- One of two side walls, left and right, of a hollow bracket 54 mm wide. It leads a robot's cables from the base's rear up to a conduit over the shoulder axis.
- Datum: y backward from the shoulder axis, z up from the bench.
- Lower end: a foot plate at y = 70.5, with a cable window 44 mm high centred at z = 175.
- Upper end: a lid at z = 347. Under it, on the axis, sits a nut 42 mm across its corners.
- Two 1 mm strips close the bracket front and back, between the sides.
- In this wall's plane a swinging arm reaches back to y = 103 up to z = 280, and to y = 98 at z = 289.
- Stay within 130 mm of the axis.
- The 5 mm leads lie in one layer and bend at 20 mm radius or more.
- Load under 5 N; splashes; hands touch it.
- 800 a year.

The wall has to reach over a moving arm, so its outline follows the free space. From the foot, 50 mm high, it runs back to a slim upright leg between y = 112 and 123. It then slopes forward over the arm to a head that ends at y = −23, just ahead of the nut. The leg is 11 mm deep, which leaves 9 mm between the strips for one layer of 5 mm leads.

With so little load, 1 mm stainless 304 is enough. It welds to the strips and needs no paint. The blank is laser-cut, with its outline flush with the strips' outer faces, so each seam is an outside corner that can be ground. The edges are broken by 0.25 mm on both faces, which lets one blank serve left and right.

The part in build123d (millimetres):

```python
"""Bracket side, drawn flat: x here is the brief's y, y is the brief's z, and the thickness runs along z."""

from build123d import *

UP = (0, 0, 1)
REAR_FLAT = 68
PANEL_GAP = 0.5
PORT_T = 2
PORT_Y = REAR_FLAT + PANEL_GAP + PORT_T
BRACKET_T = 1
BRACKET_BEND = 1.5
BRACKET_TOP = 347
SIDE_EDGE = 0.25  # the sides' edges are broken as the welded bracket is brushed; alike on both faces, so that one piece serves left and right
BELLY = [(-22.5, BRACKET_TOP), (-22.5, 319.5), (68, 319.5), (112.5, 278), (112.5, 199.5), (PORT_Y, 199.5)]  # behind the swinging arm the leg is slim, to stay clear of it
BACK = [(77, 346.6), (122.5, 301.1), (122.5, 182.5), (90.5, 150.5), (PORT_Y, 150.5)]


def strip_section(line):
    with BuildSketch() as section:
        with BuildLine():
            FilletPolyline(*line, radius=BRACKET_BEND + BRACKET_T / 2)
        trace(line_width=BRACKET_T)
    return section.sketch


with BuildPart() as side:
    with BuildSketch():
        with BuildLine():
            FilletPolyline(*BELLY, radius=BRACKET_BEND + BRACKET_T / 2)
            FilletPolyline(*BACK, radius=BRACKET_BEND + BRACKET_T / 2)
            Line(BELLY[-1], BACK[-1])
            Polyline(BELLY[0], (BACK[0][0], BRACKET_TOP), BACK[0])
        make_face()
        add(strip_section(BELLY))
        add(strip_section(BACK))
    extrude(amount=BRACKET_T, dir=UP)
    chamfer(side.edges().filter_by(Plane.XY), SIDE_EDGE)

result = side.part
```
